Bolted to one jaw of a gripper, this part takes the pull and push of a piston rod without forcing the rod into line. The rod has a neck 3 mm in diameter and 6.7 mm long between shoulders of 6 mm, and its outer shoulder lies in the plane of the jaw's seat; from the rod's axis, the jaw's two M3 screws are 19 mm away, 3 mm above and 5 mm below, with 4.5 mm of thread projecting, and a locating wall stands at 21.5 mm. It sees 8 N when gripping and up to 11.5 N when opening, has to go on after rod and jaw are in place, and is needed 3,000 times a year.

A fork answers both demands: it slips over the neck from the side, and it lets the rod float. The slot is 4 mm wide on a 3 mm neck, free by 0.5 mm each way. It opens upward, so the lug slides up from below and is then screwed to the jaw.

The plate is 5 mm thick with a 1.5 mm boss, 6.5 mm in all, which leaves 0.2 mm of end play in the neck and lets the rod tilt by about 1.9°. The rod's head pulls on the plate's outer face and its shoulder pushes on the boss.

I mill it from 6061-T6 and black anodise it. The plate widens from a 5.5 mm radius round the rod to a 14 mm foot, whose edge meets the locating wall. At the tapped screw holes, 11.5 × 19 = 218 N·mm on 8 × 5 mm gives 6.6 MPa.

The part in FreeCAD (millimetres):

```python
"""Rod lug. The jaw's fork, open toward +x, which is up: the rod's head pulls on its outer face, and the rod's shoulder pushes on its boss. The rod's axis is the z axis, and the jaw's seat lies at z = 5, on the outer face."""

import math
import FreeCAD as App
import Part
from FreeCAD import Vector

M3 = 3
JAW_T = 13  # from the jaw's front to the locating wall
EAR_SCREW_Y, EAR_SCREW_Z = 9, (3, -5)
CYL_Y = 28
TONGUE_EDGE, TONGUE_R = 3, 1.5  # beside the jaw's screws
LUG_BOSS_D, LUG_BOSS_H = 9.5, 1.5
LUG_T, LUG_END_R, LUG_FOOT_L = 5, 5.5, 7
FORK_W = 4
EAR_SCREWS = [(z, EAR_SCREW_Y - CYL_Y) for z in EAR_SCREW_Z]


def tongue(length):
    """The end that lies on the jaw's seat, its edge against the locating wall."""
    width = max(EAR_SCREW_Z) - min(EAR_SCREW_Z) + 2 * TONGUE_EDGE
    y = JAW_T / 2 - CYL_Y
    block = Part.makeBox(width, length, LUG_T, Vector(min(EAR_SCREW_Z) - TONGUE_EDGE, y, 0))
    corner_edges = [e for e in block.Edges
                    if abs(e.CenterOfMass.z - LUG_T / 2) < 1e-3 and abs(e.CenterOfMass.y - y) < 1e-3]
    return block.makeFillet(TONGUE_R, corner_edges)


def lug_outline():
    foot_end = JAW_T / 2 - CYL_Y + LUG_FOOT_L
    corners = [Vector(max(EAR_SCREW_Z) + TONGUE_EDGE, foot_end, 0), Vector(min(EAR_SCREW_Z) - TONGUE_EDGE, foot_end, 0)]
    touch = []
    for c, side in zip(corners, (1, -1)):
        angle = math.atan2(c.y, c.x) + side * math.acos(LUG_END_R / math.hypot(c.x, c.y))
        touch.append(Vector(LUG_END_R * math.cos(angle), LUG_END_R * math.sin(angle), 0))
    end = Part.Arc(touch[0], Vector(0, LUG_END_R, 0), touch[1]).toShape()
    sides = Part.makePolygon([touch[1], corners[1], corners[0], touch[0]])
    return Part.Face(Part.Wire([end] + sides.Edges))


def fork_slot():
    r = FORK_W / 2
    end = Part.Arc(Vector(0, r, -LUG_T), Vector(-r, 0, -LUG_T), Vector(0, -r, -LUG_T)).toShape()
    sides = Part.makePolygon([
        Vector(0, -r, -LUG_T),
        Vector(2 * LUG_END_R, -r, -LUG_T),
        Vector(2 * LUG_END_R, r, -LUG_T),
        Vector(0, r, -LUG_T),
    ])
    return Part.Face(Part.Wire([end] + sides.Edges)).extrude(Vector(0, 0, 2 * LUG_T))


lug = lug_outline().extrude(Vector(0, 0, LUG_T))
lug = lug.fuse(tongue(LUG_FOOT_L)).removeSplitter()
boss = Part.makeCylinder(LUG_BOSS_D / 2, LUG_BOSS_H, Vector(0, 0, -LUG_BOSS_H))
lug = lug.fuse(boss).removeSplitter()
lug = lug.cut(fork_slot())
for x, y in EAR_SCREWS:
    lug = lug.cut(Part.makeCylinder(M3 / 2, LUG_T + 2, Vector(x, y, -1)))

result = lug.removeSplitter()
Part.show(result)
```
